Six hydraulic couplers and a lighting socket sit in one bought block, 322 mm wide and 100 mm high, which has to hang under the front beam of a trailed mower where the driver can reach it. From the middle of the beam's flat underside, the block's two M8 bolt holes are 110 mm to each side and 27 mm down, its top edge is 7 mm down, and the couplers lie in a row 77 mm down, with hoses and a cable entering from behind through fittings of up to 22 mm radius. Allow for a 300 N push by hand on any coupler, mud and wet; 60 machines a year need one each.

The back of the block must stay open for the hoses, so the hanger may cover only its upper part. A plain strip does this: 8 mm S355, 280 mm wide and 50 mm high, laser cut and welded by its top edge to the beam.

The lower edge ends 50 mm below the beam. The largest fitting reaches up to 55 mm below it, so 5 mm stays free. The two 9 mm holes have 18 mm or more of metal around them.

A 300 N push at the couplers acts 77 mm below the weld and gives 23 Nm. Over a section 280 mm wide and 8 mm thick that is about 8 MPa. The strip needs no ribs.

The part in FreeCAD (millimetres):

```python
"""Coupler hanger. x runs from the beam's middle, y up from the ground; the beam's underside is at y = 612."""

import FreeCAD as App
import Part
from FreeCAD import Vector

DECK_Z = 720
DECK_T = 8
BEAM = 100

DECK_UNDER = DECK_Z - DECK_T
BLOCK_AT = (1258, 535)
BLOCK_BOLTS = (-110, 110)

# A flat plate, centred on z = 0.
plate = Part.makeBox(280, 50, 8, Vector(-280 / 2, DECK_UNDER - BEAM - 50, -8 / 2))
holes = [
    Part.makeCylinder(9 / 2, 8 + 2, Vector(x, BLOCK_AT[1] + 50, -8 / 2 - 1))
    for x in BLOCK_BOLTS
]
result = plate.cut(holes)

Part.show(result)
```
